The front cross member of a balance trainer's welded floor frame ties two lengthwise runners together and carries the front feet. Measured from its middle, the runners (60 wide, 40 high) butt against its rear face at 80 mm each side, and two 40 mm square stubs meet its front face at the same places. Upright 20 mm pillars with screw feet pass through it at 330 mm each side, 22 mm posts are welded on top at 218 mm, and M4 screws hold a thin belly pan from below at 290 mm. On an uneven floor one foot may carry 2000 N. The cover outside leaves 380 mm each side of the middle. It is used in dry rooms, and 150 are needed a year.

The runners and stubs are 40 mm high, so a 40 × 40 tube meets them flush above and below. The foot's 2000 N act 220 mm outside the runner's edge, which is 440 N m. With a 2 mm wall and rounded corners the section modulus is 3470 mm³, so the tube sees 127 MPa, a little over half of what S235 yields at.

Sawn box tube needs only a length and holes. I cut it to 704 mm, which leaves 22 mm from each pillar's axis to the tube's end. The pillar holes are 20.2 mm and go through both walls, so each pillar can be welded above and below and stands square. The two M4 holes in the lower wall are tapped after welding, because the frame's distortion would move them away from the pan's holes. The wall gives them nearly three turns of thread, enough for a thin pan. The beam is powder coated with the frame.

CAD program (build123d, mm):

```python
"""Front beam. z runs along the tube from one end, so its middle lies at z = 352; +y points down."""

import math
from collections import namedtuple
from build123d import *

Drilled = namedtuple("Drilled", "at along d depth thread sink reamed", defaults=[0, 0, False])
BoxTube = namedtuple("BoxTube", "section length holes after_welding", defaults=[(), ()])
PITCH = {3: 0.5, 4: 0.7, 5: 0.8, 6: 1.0, 7: 0.75, 8: 1.25, 10: 1.5, 12: 1.75, 14: 1.5, 16: 1.5, 22: 1.0}
FORE = (0, -1, 0)
AFT = (0, 1, 0)
LEFT = (-1, 0, 0)


def tan(angle):
    return math.tan(math.radians(angle))


TUBE = 40
TUBE_WALL = 2
BEAM_X = 352
PILLAR_INSET = 22
PILLAR_D = 20
PAN_SCREW_INSET = 62
TIE_HOLE = 5


def facing(at, z, x=None):
    """A place whose z axis points along z."""
    return Location(Plane(Vector(at), x_dir=x, z_dir=Vector(z)))


def half_section(points):
    """The sketch of a round piece, from (radius, z) points."""
    with BuildSketch(Plane.XZ) as sketch:
        with BuildLine():
            Polyline(*points, close=True)
        make_face()
    return sketch.sketch


def drill(holes):
    """Cuts drilled holes, with the drill's point, and their threads at the major diameter."""
    for hole in holes:
        r = (round(hole.d - PITCH[hole.d] + 0.01, 1) if hole.thread else hole.d) / 2
        mouth = [(hole.d / 2, 0), (hole.d / 2, hole.thread), (r, hole.thread)] if hole.thread else [(r, 0)]
        if hole.sink:
            mouth = [(hole.sink / 2, 0), (r, hole.sink / 2 - r)]
        shape = half_section([(0, 0), *mouth, (r, hole.depth), (0, hole.depth + r / tan(59))])
        add(Solid.revolve(shape.face(), 360, Axis.Z).moved(facing(hole.at, hole.along)), mode=Mode.SUBTRACT)


def box_section(width, height, wall, plane=Plane.XY):
    with BuildSketch(plane) as sketch:
        RectangleRounded(width, height, 2 * wall)
        RectangleRounded(width - 2 * wall, height - 2 * wall, wall, mode=Mode.SUBTRACT)
    return sketch.sketch


def chassis_tube(length, *stations, screws=(), ties=(), side_ties=(), section=(TUBE, TUBE, TUBE_WALL)):
    """Pillars pass through at the stations; pan screws enter from below, cable ties from above or from the right."""
    holes = ([Drilled((0, TUBE / 2, z), FORE, PILLAR_D + 0.2, TUBE + 2) for z in stations] + [Drilled((0, -TUBE / 2, z), AFT, TIE_HOLE, 5) for z in ties]
             + [Drilled((section[0] / 2, 0, z), LEFT, TIE_HOLE, 5) for z in side_ties])
    return BoxTube(section, length, holes, [Drilled((0, TUBE / 2, z), FORE, 4, 7, 5) for z in screws])


FRONT_BEAM = chassis_tube(2 * BEAM_X, PILLAR_INSET, 2 * BEAM_X - PILLAR_INSET, screws=[PAN_SCREW_INSET, 2 * BEAM_X - PAN_SCREW_INSET])
tube = FRONT_BEAM

with BuildPart() as part:
    extrude(box_section(*tube.section), tube.length)
    drill([*tube.holes, *tube.after_welding])

result = part.part
```
